- Supports the skins of a drone's tail panel halfway along its 470 mm span.
- Datum: the control surface's hinge line; x aft, y outboard from the panel's root. The rib's inner face is at y 235.
- Skins: inside is a symmetrical section, here 179 mm in chord and 21 mm deep, leading edge at x -131. They are bonded to the rib.
- Spar: a 12 mm tube at x -45 on the section's centre line, bonded in place.
- A wooden strip 4 mm deep lies behind the leading edge.
- A web with its front face at x -11 closes the panel at the rear.
- Air load: about 13 N, passed from skins to spar.
- No wires pass here. Two in each drone, 80 a year.

The rib collects 13 N from the skins and hands it to the spar, so strength hardly matters; shape and low mass do, this far behind the wing. Laser-cut plywood 4 mm thick gives the skins enough edge to bond to.

Its outline keeps 0.1 mm inside the skins for glue. At the front it is cut back to 4.1 mm behind the leading edge, so the wooden strip runs past in one length. At the rear it ends at x -11, against the web.

The spar hole is 12.2 mm, a glue fit. The section is nearly 19 mm deep there, which leaves about 3 mm of wood above and below the tube. I cut no lightening holes: the piece is only 116 mm long and weighs about 5 g, of which a window ahead of the spar would save 1 or 2 g.

The part in CadQuery (millimetres):

```python
"""Tail mid rib, drawn in side view: x aft from the hinge line, y up, its thickness along z from 0."""

import math
import cadquery as cq

GLUE = 0.1  # bond line
NOSE_STRIP = 4  # depth of the spruce behind each leading edge's seam
WEB_T = 3
RUDDERVATOR = (48, 12)
HINGE_GAP = 2
HINGE_RIB_T = 4
TAIL_SPAN = 470
TAIL = ((0, -177, 225, 0.11), (TAIL_SPAN, -86, 134, 0.13))
TAIL_SPAR = (12, 1)
TAIL_SPAR_X = -45
TAIL_RIB_Y = 235


def surface(station, out, end):
    """Points (x, z) on the upper side of a symmetric NACA four-digit section, out beyond it, from the nose to x = end."""
    _, nose, chord, thick = station
    last = (end - nose) / chord
    points = [(nose - out, 0)]
    for k in range(1, 13):
        f = last * (k / 12) ** 2
        half = 5 * thick * (0.2969 * f**0.5 - 0.126 * f - 0.3516 * f**2 + 0.2843 * f**3 - 0.1036 * f**4)
        slope = 5 * thick * (0.14845 / f**0.5 - 0.126 - 0.7032 * f + 0.8529 * f**2 - 0.4144 * f**3)
        run = math.hypot(1, slope)
        shift = (0, run) if k == 12 else (-slope / run, 1 / run)
        points.append((nose + f * chord + shift[0] * out, chord * half + shift[1] * out))
    return points


def station_at(panel, y):
    root, tip = panel
    f = (y - root[0]) / (tip[0] - root[0])
    _, nose, chord, depth = (a + (b - a) * f for a, b in zip((*root[:3], root[2] * root[3]), (*tip[:3], tip[2] * tip[3])))
    return y, nose, chord, depth / chord


RUDDERVATOR_CUT = -RUDDERVATOR[1] / 2 - HINGE_GAP
TAIL_WEB_X = RUDDERVATOR_CUT - WEB_T
thickness = HINGE_RIB_T

station = station_at(TAIL, TAIL_RIB_Y + thickness)
upper = surface(station, -GLUE, TAIL_WEB_X)
lower = [(x, -z) for x, z in upper]
parameters = list(range(len(upper)))

# What the rib leaves out for the nose strip
nose_notch = (
    cq.Workplane("XY")
    .center(station[1], 0)
    .rect(2 * (NOSE_STRIP + GLUE), 40)
    .extrude(thickness)
)

result = (
    cq.Workplane("XY")
    .moveTo(*lower[0])
    .spline(lower[1:], parameters=parameters, includeCurrent=True)
    .lineTo(*upper[-1])
    .spline(upper[-2::-1], parameters=parameters, includeCurrent=True)
    .close()
    .moveTo(TAIL_SPAR_X, 0)
    .circle(TAIL_SPAR[0] / 2 + GLUE)
    .extrude(thickness)
    .cut(nose_notch)
)
```
